At the foot of a reach truck's mast, one lift ram on each side stands on a horizontal plate and pushes down with up to 25 kN, and the right plate also takes the pin of the cylinder that moves the mast, which pushes with 27.5 kN and pulls with 17.6 kN. Measured from the mast's centre line and the front face of its cross plate, the ram's axis is at 265 and 52 mm, with an M12 screw from below; the 25 mm pin is at 125 and 132 mm, in a fork with a 21 mm slot that closes 28 mm behind the pin, followed by a 60 mm barrel. The mast's side plate stands at 335 mm, and a moving rail passes with its back 115 mm in front of the cross plate. The rail lies from 233 to 317 mm; beside it, from 211 to 231 mm, a cheek of the lift carriage comes down past the plate, with its back 127 mm in front of the cross plate. The need is 120 a year.

Right and left differ only by the pin, so I make one shape and turn it over for the other side; there the pin's hole stays empty. It is laser-cut from 20 mm S355, which leaves 0.5 mm on each side in the fork's slot.

Two edges are welded, to the cross plate and to the side plate, so the ram stands in a corner held on both sides. The front edge stops 6 mm behind the moving rail, and slopes forward to the tongue 4.6 mm clear of the cheek's corner.

The pin sits in a tongue 52 mm wide. Its push of 27.5 kN acts 42 mm from the root: 1,155 N m on 9,013 mm³, or 128 MPa. The weakest section lies further in, between the cut-out's inner corner and the sloping front edge. Rounded with 8 mm, that corner would leave only 46.9 mm there, with a lever of 62 mm: 1,705 N m on 7,332 mm³ is 233 MPa, and 24.5 kN of tension on 938 mm² adds 26, so 259 MPa in all. That is only 1.3 times below the yield of 345 MPa, where 1.5 is usual. So the corner is rounded with 20 mm: the section grows to 51 mm and its stress falls to 222 MPa. The most is then 227 MPa, on the 51.8 mm from the corner to the front edge's bend, where the lever is 65.5 mm; that is 1.5 times below the yield. The corner still clears the fork by 2 mm and the barrel's end by 10 mm. Behind the pin the tongue ends after 26 mm and so clears the closed end of the fork by 2 mm. The cut-out behind it passes the barrel with 12 mm. The pin's hole is reamed; the ram's screw has 13.5 mm.

The model, in OpenSCAD:

```openscad
/*
Foot plate, drawn as the left one; turned over about y it is the right one, which takes the pin.

x runs from the mast's centre line; the cross plate's front face is at y = 922, and forward is -y. z = 0 is the middle of the thickness.
*/

$fn = 96;

PASS_12 = 13.5;
RAIL_W = 120;
MAST_Y = 670;
MAST_HALF = 335;
NEST = 17;
INNER_BACK = MAST_Y + NEST + RAIL_W;
CROSS_Y = 922;
FOOT_T = 20;
REACH_X = -125;
REACH_ROD_Y = 790;
PIN_D = 25;
RAM_X = 265;
RAM_Y = 870;

x = -REACH_X;
y = REACH_ROD_Y;
END_R = 15;
PUSH_R = 20;

// Points of a quarter circle about c, from angle a, turning by +90 or -90.
function quarter(c, r, a, turn = 90) =
    let (n = $fn / 4)
    [for (i = [0:n]) c + r * [cos(a + turn * i / n), sin(a + turn * i / n)]];

module outline() {
    polygon(concat(
        quarter([x - 28 + END_R, y - 26 + END_R], END_R, 180),
        [
            [190, y - 26],
            [215, INNER_BACK + 6],
            [MAST_HALF, INNER_BACK + 6],
            [MAST_HALF, CROSS_Y],
            [x + 42, CROSS_Y]
        ],
        quarter([x + 42 - PUSH_R, y + 26 + PUSH_R], PUSH_R, 0, -90),  // the 20 mm corner carries the pin's push
        quarter([x - 28 + END_R, y + 26 - END_R], END_R, 90)
    ));
}

linear_extrude(height = FOOT_T, center = true)
    difference() {
        outline();
        translate([x, y]) circle(d = PIN_D);
        translate([RAM_X, RAM_Y]) circle(d = PASS_12);
    }
```
